The upright head of a robot's wrist is open at the top for wiring. A removable lid closes it against gel and disinfectant.

Datum: the head's vertical axis, in the plane of its rim.
- The rim's outline is a half circle of radius 43 mm on the +y side. On the −y side it is a fuller half oval, 43 mm to each side and 53 deep (exponent 2.3). The wall is 4 mm thick.
- Three bosses level with the rim, 14 mm across with M3 threads, at (0, 33), (20, −34) and (−20, −34).
- A sealing strip of foam, 3 mm wide and 1.5 thick, lies on the rim and wants a squeeze of one third.
- Below, a loop of loose wire, 38 mm across round the axis, rises to about 5 mm under the rim.
- Hands touch and wipe it. 120 a year.

The outline is a free curve and the top should be rounded for wiping, so I print the lid in PA12 and paint it. A mould would serve only 120 a year.

The lid is 8 mm thick. It starts 0.4 mm inside the head's outline, so it never overhangs, and draws in to 5.5 mm at the top in a soft shoulder.

Screws alone would crush the foam unevenly. I cut a rebate round the underside, 1 mm deep and just wider than the strip. The middle of the lid comes down on the three bosses, and the foam is left at 1 mm, a third less than its free height, however hard the screws are turned.

Under the lid a round pocket, 54 mm across and 3 mm deep, gives the wire loop more room and leaves 5 mm above it. It stays clear of all three bosses. The M3 heads are countersunk flush. Their holes stand inside the strip, which can't seal them: what got past a bare head would run down the 3.4 mm hole and out between lid and boss into the head. So each countersink gets a ring of silicone sealant before its screw goes in, and a fresh one, on a cleaned seat, whenever the lid has been off. I use a neutral-curing grade, as the acid that others give off corrodes electronics. What squeezes out is wiped off flush, and the sealant has a day to cure before the lid is wiped wet.

The part in FreeCAD (millimetres):

```python
"""Wrist lid. The head's axis is at y = 80 and its rim at z = -54; +Z, and so UP, points down into the head."""

import math

import FreeCAD as App
import Part
from FreeCAD import Vector

WRIST_OFFSET = 80
GASKET_ROOM = 1
GASKET_W = 3
HEAD_ROWS = [(-54, -43, 43, 27, 123, 80, 2.3), (-40, -43, 43, 16, 123, 80, 2.6), (0, -43, 43, 8, 123, 80, 2.8), (34, -43, 43, 16, 123, 80, 2.6), (58, -43, 43, 35, 123, 80, 2.1), (75, -43, 43, 37, 123, 80, 2)]
LID = 8
LID_SCREWS = [(0, 113), (20, 46), (-20, 46)]
CLEAR = {2: 2.4, 2.5: 2.9, 3: 3.4, 4: 4.5, 5: 5.5, 6: 6.6, 8: 9, 10: 11}
SUNK_HEAD = 2.24  # ISO 10642, times d
UP = Vector(0, 0, 1)


def sunk(at, m, depth):
    """What the drill and the countersink take away, from at along UP."""
    r, head = CLEAR[m] / 2, SUNK_HEAD * m / 2
    cone = Part.makeCone(head + 1, r, head - r + 1, at - UP, UP)
    hole = Part.makeCylinder(r, depth + 0.3 - (head - r), at + UP * (head - r), UP)
    return cone.fuse(hole)


def girth(row, count=24):
    """Points round a limb at one row."""
    z, x0, x1, y0, y1, mid, full = row
    points = []
    for k in range(count):
        c, s = math.cos(2 * math.pi * (k / count + 0.25)), math.sin(2 * math.pi * (k / count + 0.25))
        n = full if s < 0 else 2
        r = (abs(c) ** n + abs(s) ** n) ** (-1 / n)
        points.append(Vector((x0 + x1) / 2 + (x1 - x0) / 2 * r * c, mid + (y1 - mid if s > 0 else mid - y0) * r * s, z))
    return points


def loop_through(points):
    curve = Part.BSplineCurve()
    curve.interpolate(Points=points, PeriodicFlag=True, Parameters=[float(k) for k in range(len(points) + 1)])
    return Part.Wire([curve.toShape()])


HEAD_TOP = HEAD_ROWS[0][0]


def lid_spots(z):
    return [Vector(x, y, z) for x, y in LID_SCREWS]


def lid_outline(z, inset):
    _, x0, x1, y0, y1, mid, full = HEAD_ROWS[0]
    return loop_through(girth((HEAD_TOP - z, x0 + inset, x1 - inset, y0 + inset, y1 - inset, mid, full)))


sections = [lid_outline(*section) for section in ((GASKET_ROOM, 0.4), (3.5, 0.9), (6.5, 2.6), (LID, 5.5))]
part = Part.makeLoft(sections, True, False, False, 8)
part = part.fuse(Part.Face(lid_outline(GASKET_ROOM, 0.6 + GASKET_W)).extrude(UP * GASKET_ROOM)).removeSplitter()
part = part.cut(Part.makeCylinder(27, 3, Vector(0, WRIST_OFFSET - 4, HEAD_TOP - 3)))
for spot in lid_spots(HEAD_TOP - LID):
    part = part.cut(sunk(spot, 3, LID))  # each countersink gets a ring of neutral-curing silicone under its screw's head

result = part
Part.show(result)
```
